- Lets a finger on the top cover of a mini quadcopter work a switch on the board below.
- Datum (mm): z from the board's top face; y along the craft, x across, both from the switch's centre.
- Cover: outside z 11.2, 1.5 thick; opening 7.3 (x) × 8.7 (y), corners R1.2, centred on the switch.
- Two Ø1.5 studs hang 1.8 below the cover's inside at x ±2.5, y 19.4.
- Switch: top at z 3.8, travel 0.25, 2.5 N.
- It must return by itself, stay in place when the cover is off, and never hold the switch down at rest, whatever the tolerances.
- 100,000 a year.

A loose cap would rattle and could fall out when the cover comes off. I mould cap, spring and foot as one ABS piece and glue the foot over the cover's two studs.

The spring is a tongue 4 mm wide and 1.2 mm thick, about 17.4 mm from the foot's edge to the stem. Its stiffness is 3EI/L³ = 3 × 2,200 × 0.576/17.4³ = 0.7 N/mm. Pressing through 0.65 mm adds about 0.5 N to the switch's 2.5 N, which a finger hardly notices.

The cap is 6.9 × 8.3 mm, with 0.2 mm of play all round, and ends flush with the cover. A flange wider than the opening stops it from inside. A 1.8 mm stem ends 0.4 mm above the switch, so tolerances cannot keep it pressed. The cap is cored out around the stem to leave a 1.2 mm top, as thick as the tongue.

The part in build123d (millimetres):

```python
"""Power button, drawn from the craft's origin: the brief's datum lies at x 0, y -17.4, z 31.8."""

import functools
import math
from build123d import *

WALL = 1.0
DRAFT = 1.0
FIT = 0.1  # half the cap's play a side in its opening
LEAD_IN = 0.2
COVER_Z = 43
TOP_WALL = 1.5
BUTTON_Y, BUTTON_W, BUTTON_L, BUTTON_R = -17.4, 7.3, 8.7, 1.2
STUD = (2.5, 2)
STUD_D = 1.7
TONGUE_W = 4
TONGUE_T, STEM_D, STEM_GAP = 1.2, 1.8, 0.4  # the gap keeps the stem off the switch at the worst tolerances
BOARD_T = 1.0
FLIGHT_Z = 30.8
SWITCH_H = 3.8
UP = (Align.CENTER, Align.CENTER, Align.MIN)


def lean(height, angle=DRAFT):
    """How far a drafted wall steps back over its height."""
    return abs(height) * math.tan(math.radians(angle))


def both(x, y):
    return [(x, y), (-x, y)]


def level(z):
    return Plane.XY.offset(z)


def posts(points, root_z, tip_z, d):
    """Drafted round posts, d across at their tips."""
    radii = (d / 2 + lean(tip_z - root_z), d / 2)
    with BuildPart() as part:
        with Locations(*[(x, y, min(root_z, tip_z)) for x, y in points]):
            Cone(*(radii if tip_z > root_z else radii[::-1]), abs(tip_z - root_z), align=UP)
    return part.part


@functools.cache
def make_power_button():
    ceiling = COVER_Z - TOP_WALL
    with BuildPart() as button:
        with BuildSketch(level(ceiling)), Locations((0, BUTTON_Y)):
            RectangleRounded(BUTTON_W - 4 * FIT, BUTTON_L - 4 * FIT, BUTTON_R - 2 * FIT)
        extrude(amount=TOP_WALL)
        chamfer(button.edges().group_by(Axis.Z)[-1], LEAD_IN)
        # flange, spring tongue and its foot
        with BuildSketch(level(ceiling)):
            with Locations((0, BUTTON_Y)):
                RectangleRounded(BUTTON_W + WALL, BUTTON_L + WALL, BUTTON_R)
            with Locations((0, (BUTTON_Y + STUD[1]) / 2)):
                Rectangle(TONGUE_W, STUD[1] - BUTTON_Y)
            with Locations((0, STUD[1])):
                SlotCenterToCenter(2 * STUD[0], TONGUE_W)
            with Locations(*both(*STUD)):
                Circle(STUD_D / 2, mode=Mode.SUBTRACT)
        extrude(amount=-TONGUE_T)
        # the cap is cored out round its stem
        with BuildSketch(level(ceiling - TONGUE_T)), Locations((0, BUTTON_Y)):
            RectangleRounded(BUTTON_W - 2.6 * WALL, BUTTON_L - 2.6 * WALL, WALL / 2)
        extrude(amount=TOP_WALL, mode=Mode.SUBTRACT)
        add(posts([(0, BUTTON_Y)], COVER_Z - TONGUE_T, FLIGHT_Z + BOARD_T + SWITCH_H + STEM_GAP, STEM_D))
    return button.part


result = make_power_button()
```
